The cook's palm closes round this piece and drives a crank with about 30 N, so it has to turn freely on its spindle. Distances run outward from the crank's seat face. The ABS spindle is 12.6 mm thick at its root, where it has a 1.5 mm fillet, and tapers to 11.2 mm at its tip, 66.5 mm out. A pin snapped into the tip keeps the piece on: its barb, 6.2 mm across, passes through first, its shank is 5 mm thick, and its 9 mm head reaches from 69 to 71.9 mm. Wet hands and washing at 60 °C are normal. Plan for 200,000 a year.

A sleeve that spins on the spindle keeps the palm from rubbing. PP runs dry on ABS and moulds with a straight pull, the two core pins meeting at an inner ledge.

It is about 70 mm long, for four fingers, and tapers from 18 mm to 16 mm before a rounded end. The bore follows the spindle with 0.25 mm a side, leaving a wall of about 2.4 mm just behind the mouth. A chamfer in the mouth clears the spindle's fillet, which would otherwise hold the sleeve off its seat.

The ledge is 2 mm thick, with a 6.4 mm hole that lets the pin's barb through but not its head. Beyond it a 9.5 mm recess takes the head, which stands about 1 mm out of it and fills the tip of the rounded end. Seat and head each leave 0.25 mm, so the sleeve never binds endways.

The model, in CadQuery:

```python
"""Grip. Its open end is x = 0, 0.25 mm off the crank's seat face, and outward is -x."""

from math import radians, sqrt, tan
import cadquery as cq

DRAFT = 0.6
TAPER = tan(radians(DRAFT))
PLAY = 0.25  # a side, in running fits
GRIP_L, GRIP_R, GRIP_TIP_R = 72, 9, 8
SPINDLE_R = 6.3
SPINDLE_L = 66.5
SPINDLE_ROOT = 1.5
LEDGE_T = 2
PIN_HEAD_R = 4.5
PIN_BARB_R = 3.1
LEDGE_X = -SPINDLE_L - LEDGE_T  # from the grip's open end


def cone(x0, r0, x1, r1=None):
    """A cone or cylinder along X."""
    return (
        cq.Workplane("XZ")
        .polyline([(x0, 0), (x0, r0), (x1, r1 or r0), (x1, 0)])
        .close()
        .revolve(360, (0, 0, 0), (1, 0, 0))
    )


dome_x, bore_r, recess_r = GRIP_TIP_R - GRIP_L, SPINDLE_R + PLAY, PIN_HEAD_R + PLAY
dome_mid = GRIP_TIP_R / sqrt(2)
grip = (
    cq.Workplane("XZ")
    .moveTo(0, 0)
    .lineTo(0, GRIP_R)
    .lineTo(dome_x, GRIP_TIP_R)
    .threePointArc((dome_x - dome_mid, dome_mid), (-GRIP_L, 0))
    .close()
    .revolve(360, (0, 0, 0), (1, 0, 0))
    # Bore, chamfered to clear the spindle's root, and a ledge for the pin's head
    .cut(cone(0, bore_r, -SPINDLE_L, bore_r - SPINDLE_L * TAPER))
    .cut(cone(0, SPINDLE_R + SPINDLE_ROOT, -SPINDLE_ROOT, SPINDLE_R))
    .cut(cone(-SPINDLE_L, PIN_BARB_R + 0.1, LEDGE_X))
    .cut(cone(LEDGE_X, recess_r, -GRIP_L, recess_r + 0.1))
)

result = grip
```
